This cover closes the back of a wall clock and carries its two-cell battery holder. Datum: the dial's face, z = 0, viewer at +z, y up.

- It meets the dial's back at z = -2, hidden behind a disc of radius 145. The wall is at z = -34.5. Inside the cover, the dial's gear recess reaches back to z = -6.5, and its axle bosses to z = -8.5.
- Fixing: four 6 mm posts ending at z = -15, at (0, 100), (±95, 15), (0, -105), for 2.9 × 9.5 tapping screws, heads 5.5 mm.
- Clock movement: 56 × 56 mm, centred, z = -6.5 to -22.5; its cell and setting wheel are reached from behind.
- Gear motor: inside x = -29 to 46, y = -80 to -35, back to z = -25.
- Battery holder: 58 × 32 × 15, two 3 × 10 countersunk screws at (-12, 7.4) and (12, -7.4) from its centre. Fingers must reach the cells.
- Two 1.3 mm leads run to the motor and need strain relief.
- A hand may push with 100 N. 20,000 a year.

The cover needs deep pockets, bosses and a lead clamp in one piece, so it is injection moulded in black ABS with 2 mm walls and 2° of draft. It is a shallow drum of 130 mm radius, back at z = -30, clear of the wall.

The movement's bay is a 58.5 mm square tube open right through, so cell and wheel stay in reach. The holder's bay sits above it, away from the motor, and is 68 × 46 mm: 7 mm for fingers along each long side of the holder. Two bosses with 2.3 mm pilots take its screws.

Four 8 mm wells bring the screw heads down to the posts. Their 2 mm floors leave 7.5 mm of screw in each post, and their walls carry a push on the back into the dial. The leads pass through a 4 mm hole to a rib with two 1.1 mm slots, which pinch the 1.3 mm insulation and keep pulls off the solder.

The model, in CadQuery:

```python
"""Rear housing."""

import cadquery as cq

DIAL_T = 2
POST_Z = -15
HOUSING_SCREWS = [(0, 100), (-95, 15), (95, 15), (0, -105)]
HOUSING_R, HOUSING_BACK, WALL, HOUSING_DRAFT = 130, -30, 2, 2
BAY_W, BAY_Z, WELL_D, WELL_HOLE = 58.5, -8, 8, 3.3  # for the movement and the screws
HOLDER_Y, HOLDER_Z, HOLDER_BAY = 62, -16, (68, 46)  # the bay leaves room for fingers beside the cells
BOSS_D, BOSS_Z, BOSS_PILOT = 6.5, -7.3, 2.3  # for the holder's screws
LEAD_HOLE_X = -31.5
LEAD_HOLE_D = 4
COMB_AT, COMB, COMB_SLOT, COMB_PITCH = (-42, 20), (9, 1.2, 6), (1.1, 3), 3  # a rib whose two slots pinch the leads and relieve their ends
HOLDER_SCREWS = [(-12, -7.4), (12, 7.4)]


def rounded_bay(width, height, radius, wall, origin):
    """A bay with rounded corners, grown by this wall, that widens towards the back."""
    return (
        cq.Workplane("XY", origin=origin)
        .rect(width - 2 * radius, height - 2 * radius)
        .offset2D(radius + wall)
        .extrude(HOUSING_BACK, taper=-HOUSING_DRAFT)
    )


def housing_bays(wall):
    """What is sunk into the housing's back: the movement's bay, the cell holder's bay and four screw wells, with this wall round them."""
    wells = (
        cq.Workplane("XY", origin=(0, 0, POST_Z - WALL + wall))
        .pushPoints(HOUSING_SCREWS)
        .circle(WELL_D / 2 + wall)
        .extrude(HOUSING_BACK, taper=-HOUSING_DRAFT)
    )
    bays = (
        rounded_bay(BAY_W, BAY_W, 3, wall, (0, 0, BAY_Z))
        .union(rounded_bay(*HOLDER_BAY, 2, wall, (0, HOLDER_Y, HOLDER_Z + wall)))
        .union(wells)
    )
    if wall:
        bosses = (
            cq.Workplane("XY", origin=(0, 0, HOLDER_Z + wall))
            .pushPoints([(x, HOLDER_Y - y) for x, y in HOLDER_SCREWS])
            .circle(BOSS_D / 2)
            .extrude(BOSS_Z - HOLDER_Z - wall, taper=HOUSING_DRAFT)
        )
        bays = bays.union(bosses)
    return bays


def housing_body(inset):
    return (
        cq.Workplane("XY", origin=(0, 0, -DIAL_T))
        .circle(HOUSING_R - inset)
        .extrude(HOUSING_BACK + DIAL_T + inset, taper=HOUSING_DRAFT)
        .faces("<Z")
        .edges()
        .fillet(2 * WALL - inset)
    )


def housing_room():
    return housing_body(WALL).cut(housing_bays(WALL))


housing = (
    housing_body(0)
    .cut(housing_room())
    .cut(housing_bays(0))
    .copyWorkplane(cq.Workplane("XY"))
    .pushPoints(HOUSING_SCREWS)
    .hole(WELL_HOLE)
    .pushPoints([(x, HOLDER_Y - y) for x, y in HOLDER_SCREWS])
    .hole(BOSS_PILOT)
    .pushPoints([(LEAD_HOLE_X, HOLDER_Y)])
    .hole(LEAD_HOLE_D)
)

comb = (
    cq.Workplane("XY", origin=(*COMB_AT, HOUSING_BACK + WALL))
    .rect(*COMB[:2])
    .extrude(COMB[2], taper=0.5)
)
slots = (
    cq.Workplane("XY", origin=(*COMB_AT, HOUSING_BACK + WALL + COMB[2]))
    .rarray(COMB_PITCH, 1, 2, 1)
    .rect(COMB_SLOT[0], 2 * COMB[1])
    .extrude(-COMB_SLOT[1])
)

result = housing.union(comb.cut(slots))
```
